The elbow of a toy figure is dressed as a bus wheel, and this piece is the half that belongs to one of its two ABS links. Datum is the hinge axis and the joint's middle plane. The link ends in an eye 7.5 mm across that fills the first 2.4 mm from that plane, with a tongue 6.7 mm wide leading to the arm; a hub 7.5 mm across and 1.1 high lies on the eye's outer face and must stay visible. On one link of each elbow the hub belongs to the other link: it turns inside this piece and can stand up to 0.2 mm off the eye. The other link swings past and leaves free a radius of 5.8 mm up to 1.4 mm from the plane, widening to 6.5 at 2.7. A wall is 6 mm from the plane. The piece turns with its link, must not rub on what lies beyond the middle plane, and takes a finger's 10 N. Each figure has four, so 40,000 a year.

Black ABS is the tyre's colour right through and cements to the ABS link. The half is a ring, 12.6 mm across, whose 7.7 mm bore drops over the eye with 0.2 mm of play for cement. A slot 6.9 mm wide straddles the tongue, so the wheel can't turn on its link even if the cement is poor; about 1.2 mm of ring bridges the slot.

Near the middle plane the radius is 5.6 mm, then it flares to the tyre's 6.3. That follows the swinging link with 0.2 mm of play and leaves 1.75 mm between bore and outside. The ring starts 0.1 mm off the plane, which keeps it from rubbing on the part beyond, and ends at 3.6. That is 0.1 mm past a hub that lies on its eye; a hub that turns can stand out of the ring by as much. The bore leaves the hub 0.1 mm a side, so the ring is centred on its eye while the cement cures, or a turning hub would rub.

The mould parts at the tyre's crown, its largest diameter, and the slot opens toward the middle plane, so both sides draw straight. One shape serves all four places.

The model, in build123d:

```python
"""Elbow wheel half."""

import math
from collections import namedtuple
from build123d import *

DRAFT, LEAST_DRAFT = 1, 0.6
CEMENT = 0.2  # play across the link's eye and tongue, for cement
RUN = 0.2  # play between moulded faces that pass each other
Wheel = namedtuple("Wheel", "barrel tyre half flare crown dish dish_depth eye_t pin core seat cord shore squeeze groove_l stop")
ELBOW = Wheel(barrel=5.6, tyre=6.3, half=3.6, flare=1.5, crown=2.8, dish=4.3, dish_depth=0.1, eye_t=2.4, pin=3, core=2.4,
              seat=3, cord=1, shore=40, squeeze=0.25, groove_l=1.5, stop=40)
TONGUE_W, TONGUE_ROOT = 6.7, 1
WHEEL_BACK = RUN / 2  # each wheel half stands back from its eye's face, so the halves never touch
HUB_D = 7.5


def tan(angle):
    return math.tan(math.radians(angle))


def tread(wheel, gap=0):
    """The wheel's outline from its middle, over the barrel and the flare, to the tyre's crown."""
    r, lean = wheel.barrel + gap, wheel.flare * tan(DRAFT)
    start, end = Vector(r + lean, wheel.flare - gap / 2), Vector(wheel.tyre + gap, wheel.crown - gap / 2)
    with BuildLine() as line:
        Line((r, 0), start)
        flare = TangentArc(start, (start + end) / 2, tangent=(0, 1))
        TangentArc(flare @ 1, end, tangent=flare % 1)
    return line.line, end


def link_eye(wheel, way, side, play=0):
    """A link's eye on one side of the middle, as wide as the hub, with its tongue toward +Y (way 1) or -Y."""
    with BuildPart() as eye:
        with BuildSketch(Plane.XY.offset(side * wheel.eye_t)):
            Circle((HUB_D + play) / 2)
        extrude(amount=-side * wheel.eye_t, taper=-LEAST_DRAFT)
        with BuildSketch(Plane.XY.offset(side * wheel.eye_t)):
            with Locations((0, way * (wheel.tyre + TONGUE_ROOT) / 2)):
                Rectangle(TONGUE_W + play, wheel.tyre + TONGUE_ROOT)
        extrude(amount=-side * wheel.eye_t, taper=-LEAST_DRAFT)
    return eye.part


wheel = ELBOW

line, end = tread(wheel)
shoulder, bore = wheel.half - wheel.crown, (HUB_D + CEMENT) / 2
with BuildPart() as half:
    with BuildSketch(Plane.XZ):
        with BuildLine():
            add(line)
            side = TangentArc(end, (wheel.tyre - shoulder, wheel.half), tangent=(0, 1))
            Polyline(side @ 1, (wheel.dish, wheel.half), (bore, wheel.half - wheel.dish_depth), (bore, 0), (wheel.barrel, 0))
        make_face()
    revolve(axis=Axis.Z)
    add(link_eye(wheel, -1, 1, CEMENT), mode=Mode.SUBTRACT)
    split(bisect_by=Plane.XY.offset(WHEEL_BACK))

result = half.part
```
